The cover closes a micro servo's gear train, holds its output bearing and carries the servo on its tray. Datum: middle of the servo's base, z up, y lengthwise; mm.

- Case below: 23 × 11.5, meets at z 14; lip 0.7 high, 0.8 inside the outline; holes 1.8 × 0.8 deep round four 1 mm screws at x ±4.15, y ±10.15. Screw tips: z 16.2 (−y), 17.9 (+y).
- At y 5.8: wheels of radius 4.92 (z 15.05–15.8) and 4.5 (18.1–21.7); bearing 9 × 2 from z 21.9, lifting 0.15; O-ring 6 × 0.5 above it, on a 5.98 shaft.
- At y 0: wheels of radius 4.7 up to z 17.9, pinion of radius 2 to z 21.7, 1 m6 pin to z 23.3.
- At y −5.5: motor pinion of radius 1.42 up to z 15.65.
- Output tab, 2.4 wide, radius 4.9, z 16.2–21: stop it 90° either side of +y, at 0.157 N·m.
- Grommets: waist 5.1 × 1.7, at y ±14.4.
- Label: 5.3 long, 10.2 wide tapering to 8.3 toward −y; it needs a flat, sloping face at the −y end.
- Bearing load up to 55 N. Splashes. 100,000 a year.

Bearing, pin and screws all need seats in one thin shell, so it is injection moulded in PA6, mostly 0.75 mm thick.

A round turret holds the bearing in a 9.01 mm slip seat, with a shoulder at z 24.05 that allows the 0.15 mm lift. Above it, a 6.8 mm gland squeezes the O-ring by 18%. Beside the turret a narrow stepped lobe covers the last pinion and the pin, whose blind 0.99 mm socket grips it.

The tab runs in a half-round track. The track's ends, continued downward by two 1 mm ribs, are the stops.

Corner bosses with 0.8 mm pilots reach down as spigots into the case below. That gives each screw at least 2 mm of full thread.

The lugs are 1.8 mm thick, with 5 mm holes that grip the grommets and open at the tips. Gussets 0.7 mm thick stiffen their edges. On the −y side a flat ramp of 24° runs down toward the lug.

The model, in CadQuery:

```python
"""Top cover."""

from math import cos, radians, sin, sqrt
import cadquery as cq

LENGTH, WIDTH, CORNER_R = 23, 11.5, 1
TOP_SEAM = 14
DRAFT = 0.6
WALL = 0.7
SEAT_PLAY = 0.15  # wherever a part could rub, or keep the case from closing
SLIP = 0.01  # a seat formed on a ground core pin is this much over its part, or under it where it grips
OUTPUT_Y = 5.8
PIN_Y = 0
SCREW_X, SCREW_Y = 4.15, 10.15
SCREW_L = 15
SCREW_PILOT = 0.8
SCREWS = [(x, y) for y in (-SCREW_Y, SCREW_Y) for x in (-SCREW_X, SCREW_X)]
SPIGOT_D, SPIGOT_L = 1.7, 0.7  # the top cover's screw bosses reach into the middle case, for 2 d of full thread at least
SPAN, LUG_T, LUG_R = 32, 1.8, 2
LUG_HOLE, LUG_PITCH = 5, 28.8
LUG_TOP = TOP_SEAM + LUG_T
DECK_Z, ARCH_Z = 19.2, 20
ARCH_FROM, ARCH_TO, ARCH_END = -0.4, -1.9, -5.7
GUSSET_T, GUSSET_TIP, GUSSET_Y, GUSSET_Z, GUTTER = 0.7, 14.3, -7.7, 17.7, 0.35
REAR_GUSSET_Z = 18.4
RAMP_ANGLE, RAMP_Y, RAMP_END = 24, -5.5, -11.2
RAMP_W, RAMP_END_W, RAMP_DRAFT = 11.2, 9, 7
EDGE_R = 0.25
TURRET_FOOT_D, TURRET_D, TURRET_STEP_Z, TURRET_Z = 11.2, 10.3, 21.6, 24.5
DISC_D, DISC_Z, SHAFT_HOLE = 9.2, 25, 6.2
LOBE_W, LOBE_END, LOBE_Z, LOBE_CREST_Y, LOBE_NOSE_Z = 5.2, -5.3, 22.7, -2.9, 21.6
CAP_W, CAP_END, CAP_Z = 3.5, -1.9, 24
COVER_WALL = 0.75
WHEEL_ROOM_D, GEAR_ROOM_D, PINION_ROOM_D = 10.06, 9.14, 4.3
STOP_T = 1
BOSS_R = 1.15
GLAND_D, GLAND_H = 6.8, 0.55  # for the shaft's O-ring
DECK_UNDER = TOP_SEAM - WALL
FRONT_SEAT_Z = 1.2
REAR_SEAT_Z = 2.9
SCREW_SEATS = [(x, y, FRONT_SEAT_Z if y < 0 else REAR_SEAT_Z) for x, y in SCREWS]
FACE_1, FACE_2, FACE_3, FACE_4 = 0.75, 0.75, 1.9, 3.6
WHEEL_GAP, END_PLAY = 0.2, 0.15  # each gear stands on the pinion or boss under it; the end play lies above the two stacks
GEAR_1_Z = 14.1
GEAR_2_Z = GEAR_1_Z + FACE_1 + WHEEL_GAP
GEAR_3_Z = GEAR_2_Z + FACE_2 + WHEEL_GAP
OUTPUT_Z = GEAR_3_Z + FACE_3 + WHEEL_GAP
PIN_D, PIN_L, PIN_Z = 1, 10, DECK_UNDER  # ISO 8734
BORE_CHAMFER = 0.12
TAB_W = 2.4
TAB_H = 2.9
TAB_DROP = 1.9
BEARING_D = 9
BEARING_W = 2
BEARING_Z = 21.9
RACE_T = 0.45
RAMP_PLANE = cq.Plane((0, RAMP_Y, ARCH_Z), (1, 0, 0), (0, -sin(radians(RAMP_ANGLE)), cos(radians(RAMP_ANGLE))))


def level(z, y=0):
    return cq.Workplane("XY", origin=(0, y, z))


def rounded(width, length, radius):
    return cq.Sketch().rect(width, length).vertices().fillet(radius)


def corners(radius):
    """Corner fillings that reach radius inward from the case screws."""
    size = 5
    centres = [(x + (size / 2 - radius) * x / abs(x), y + (size / 2 - radius) * y / abs(y)) for x, y in SCREWS]
    return cq.Sketch().push(centres).rect(size, size).reset().vertices().fillet(radius)


def profile(points):
    """A polygon of (u, v) or (u, v, corner radius)."""
    corner_points = [p[:2] for p in points]
    face = cq.Sketch().polygon([*corner_points, corner_points[0]])
    for p in points:
        if len(p) > 2:
            face = face.reset().vertices(cq.selectors.NearestToPointSelector((p[0], p[1], 0))).fillet(p[2])
    return face.reset()


def mirrored(half):
    return [*half, *((-p[0], *p[1:]) for p in reversed(half))]


def slab(points, reach=WIDTH):
    """A (y, z) profile extruded to reach on both sides of the middle."""
    return cq.Workplane("YZ").placeSketch(profile(points)).extrude(reach, both=True)


def turned(points, x, y):
    """An (r, z) profile revolved about the upright axis at x, y."""
    return cq.Workplane("XZ", origin=(x, y, 0)).placeSketch(profile(points)).revolve(360, (0, 0, 0), (0, 1, 0))


def lobe(width, end, flare, flare_y, foot_z, side):
    """One step of the lobe over the gear pin: it flares into the turret, and side is its outline from the side."""
    step = (
        level(foot_z)
        .moveTo(0, end - 1)
        .lineTo(width / 2, end - 1)
        .lineTo(width / 2, end + 0.2 * (flare_y - end))
        .tangentArcPoint((flare / 2, flare_y), relative=False)
        .lineTo(0, flare_y)
        .mirrorY()
        .extrude(DISC_Z - foot_z, taper=2)
        .intersect(slab(side))
    )
    crown = step.faces().filter(lambda f: f.normalAt().z > 0.1 and abs(f.normalAt().x) < 0.01)
    return crown.edges().filter(lambda e: abs(e.Center().x) > 1).fillet(EDGE_R)


def label_ramp(inset=0):
    """The tapering ramp that carries the label, or the room under it."""
    front = RAMP_END - 0.25 + inset
    plan = profile(mirrored([(RAMP_END_W / 2 - inset, front, 0.5), (RAMP_W / 2 - inset, RAMP_Y + 0.1 + inset)]))
    above = (True, True, False)
    return (
        level(LUG_TOP)
        .placeSketch(plan)
        .extrude(ARCH_Z - LUG_TOP + 1, taper=RAMP_DRAFT / 2)
        .cut(cq.Workplane(RAMP_PLANE).workplane(offset=-inset).box(50, 50, 20, centered=above))
        .cut(level(ARCH_Z - inset).box(50, 50, 20, centered=above))
    )


end, roof, seat_top = LENGTH / 2, DECK_Z - COVER_WALL, BEARING_Z + BEARING_W + END_PLAY
gusset = (GUSSET_Z - LUG_TOP) / (GUSSET_TIP + GUSSET_Y)

# Deck, lugs and gussets in one outline
side = [(-SPAN, TOP_SEAM), (SPAN, TOP_SEAM), (SPAN, LUG_TOP), (GUSSET_TIP + 0.4, LUG_TOP, 1), (end, REAR_GUSSET_Z, 1), (end - 0.6, DECK_Z, 1),
        (ARCH_FROM, DECK_Z, 2), (ARCH_TO, ARCH_Z, 2), (ARCH_END, ARCH_Z, 0.8), (GUSSET_Y, GUSSET_Z, 1), (-GUSSET_TIP, LUG_TOP, 1), (-SPAN, LUG_TOP)]
cover = (
    level(TOP_SEAM)
    .placeSketch(rounded(WIDTH, SPAN, LUG_R))
    .extrude(ARCH_Z - TOP_SEAM + 1, taper=DRAFT)
    .intersect(slab(side))
)
tops = cover.faces().filter(lambda f: f.normalAt().z > 0.1)
cover = tops.edges().filter(lambda e: abs(e.Center().x) > 1 or abs(e.Center().y) > SPAN / 2 - 0.5).fillet(EDGE_R)

# Wells between the gussets, and a gutter on each side of the ramp
gutter_z = LUG_TOP + gusset * (GUSSET_TIP - end) - GUTTER
front = [(-SPAN, LUG_TOP), (-end + 0.1, LUG_TOP), (-end + 0.15, gutter_z), (GUSSET_Y + 0.3, GUSSET_Z - GUTTER), (GUSSET_Y + 0.6, ARCH_Z), (-SPAN, ARCH_Z)]
rear = [(end - 0.03, LUG_TOP), (SPAN, LUG_TOP), (SPAN, ARCH_Z), (end - 0.08, ARCH_Z)]
for well in (front, rear):
    cover = cover.cut(slab(well, WIDTH / 2 - GUSSET_T))
cover = cover.union(label_ramp())
cover = cover.cut(
    level(TOP_SEAM)
    .pushPoints([(0, -LUG_PITCH / 2), (0, LUG_PITCH / 2)])
    .circle(LUG_HOLE / 2)
    .extrude(LUG_T + 0.5, taper=-1)
)

# Turret with its rim and raised disc, and the two steps of the lobe
turret = [(0, roof), (TURRET_FOOT_D / 2, roof), (TURRET_FOOT_D / 2 - 0.05, TURRET_STEP_Z, 0.3), (TURRET_D / 2 + 0.03, TURRET_STEP_Z + 0.35),
          (TURRET_D / 2, TURRET_Z, 0.2), (DISC_D / 2 + 0.05, TURRET_Z), (DISC_D / 2, DISC_Z, 0.2), (0, DISC_Z)]
cover = cover.union(turned(turret, 0, OUTPUT_Y))
cover = cover.union(lobe(LOBE_W, LOBE_END, 9.4, 3, roof, [(LOBE_END - 0.2, roof), (4, roof), (4, TURRET_STEP_Z + 0.3), (LOBE_CREST_Y, LOBE_Z, 3), (LOBE_END + 0.3, LOBE_NOSE_Z, 0.6)]))
cover = cover.union(lobe(CAP_W, CAP_END, 5.4, 2, TURRET_STEP_Z, [(CAP_END - 0.1, TURRET_STEP_Z), (3, TURRET_STEP_Z), (3, CAP_Z - 0.3), (CAP_END + 0.3, CAP_Z + 0.1, 0.6)]))

# Gear room with a screw boss in each corner
ceiling = [(-end, TOP_SEAM), (end, TOP_SEAM), (end, roof), (ARCH_FROM - 0.2, roof), (ARCH_TO - 0.2, ARCH_Z - COVER_WALL), (ARCH_END + 0.5, ARCH_Z - COVER_WALL),
           (GUSSET_Y + 1.3, GUSSET_Z - 1), (-end, LUG_TOP + 0.1)]
wheel_room = [(0, TOP_SEAM), (WHEEL_ROOM_D / 2 + 0.03, TOP_SEAM), (WHEEL_ROOM_D / 2 - 0.02, roof), (0, roof)]
gear_room = (
    level(TOP_SEAM)
    .placeSketch(rounded(WIDTH - 2 * COVER_WALL, LENGTH - 2 * COVER_WALL, CORNER_R - COVER_WALL))
    .extrude(ARCH_Z - TOP_SEAM, taper=DRAFT)
    .cut(level(ARCH_Z).placeSketch(corners(BOSS_R + 0.05)).extrude(TOP_SEAM - ARCH_Z, taper=DRAFT))
    .union(turned(wheel_room, 0, OUTPUT_Y))
    .intersect(slab(ceiling))
)
cover = cover.cut(gear_room)
ramp_room = label_ramp(COVER_WALL + 0.1).cut(level(TOP_SEAM).placeSketch(corners(BOSS_R + 0.15)).extrude(ARCH_Z))
cover = cover.cut(ramp_room)

# Two ribs that carry the stops down beside the third gear
stop_y = OUTPUT_Y - TAB_W / 2
rib_z = OUTPUT_Z - TAB_DROP
ribs = (
    level(rib_z, stop_y - STOP_T / 2)
    .rect(WIDTH - COVER_WALL, STOP_T)
    .extrude(roof + 0.1 - rib_z)
    .cut(level(rib_z, OUTPUT_Y).circle(GEAR_ROOM_D / 2 - 0.1).extrude(roof + 0.1 - rib_z))
)
cover = cover.union(ribs)

# Turret bore, bearing seat with its lead-in, and O-ring gland
seat_r = (BEARING_D + SLIP) / 2
bore = [(0, GEAR_3_Z), (GEAR_ROOM_D / 2 + 0.02, GEAR_3_Z), (GEAR_ROOM_D / 2 - 0.01, BEARING_Z), (seat_r, BEARING_Z + 0.3),
        (seat_r, seat_top), (BEARING_D / 2 - RACE_T, seat_top), (BEARING_D / 2 - RACE_T, seat_top + 0.08), (GLAND_D / 2 + 0.08, seat_top + 0.08),
        (GLAND_D / 2, seat_top + 0.16), (GLAND_D / 2, seat_top + GLAND_H), (SHAFT_HOLE / 2, seat_top + GLAND_H), (SHAFT_HOLE / 2, DISC_Z), (0, DISC_Z)]
cover = cover.cut(turned(bore, 0, OUTPUT_Y))

# The tab's track, whose two ends are the stops
track_r = WHEEL_ROOM_D / 2 - 0.025
track_x = sqrt(track_r**2 - (TAB_W / 2) ** 2)
cover = cover.cut(
    level(roof - 0.5, OUTPUT_Y)
    .moveTo(track_x, -TAB_W / 2)
    .threePointArc((0, track_r), (-track_x, -TAB_W / 2))
    .close()
    .extrude(OUTPUT_Z + TAB_H + SEAT_PLAY + END_PLAY - roof + 0.5)
)

# Room for the last pinion, coring of the lobe, and the pin's socket
pinion_top = OUTPUT_Z + FACE_4 + END_PLAY
cover = cover.cut(
    level(roof - 0.5, (PIN_Y + OUTPUT_Y) / 2)
    .slot2D(OUTPUT_Y - PIN_Y + PINION_ROOM_D + 0.05, PINION_ROOM_D + 0.05, 90)
    .extrude(pinion_top - roof + 0.5, taper=DRAFT)
)
cover = cover.cut(
    level(roof - 0.5, (LOBE_END + 0.85) / 2)
    .placeSketch(rounded(LOBE_W - 2 * COVER_WALL, -LOBE_END - 0.85, 0.4))
    .extrude(LOBE_NOSE_Z - roof, taper=1)
)
socket_plane = cq.Plane((0, PIN_Y, pinion_top), (1, 0, 0), (0, 0, -1))
cover = (
    cover.copyWorkplane(cq.Workplane(socket_plane))
    .pushPoints([(0, 0)])
    .cskHole(PIN_D - SLIP, PIN_D + 2 * BORE_CHAMFER, 60, depth=PIN_Z + PIN_L + SEAT_PLAY - pinion_top)
)

# Spigots and pilot holes for the case screws
foot_z = TOP_SEAM - SPIGOT_L
spigot = [(0, foot_z), (SPIGOT_D / 2 - 0.15, foot_z), (SPIGOT_D / 2, foot_z + 0.2), (SPIGOT_D / 2, TOP_SEAM), (0, TOP_SEAM)]
for x, y, seat_z in SCREW_SEATS:
    tip_z = seat_z + SCREW_L
    pilot = [(0, foot_z), (SCREW_PILOT / 2, foot_z), (SCREW_PILOT / 2, tip_z), (SCREW_PILOT / 5, tip_z + 0.5), (0, tip_z + 0.5)]
    cover = cover.union(turned(spigot, x, y)).cut(turned(pilot, x, y))

result = cover
```
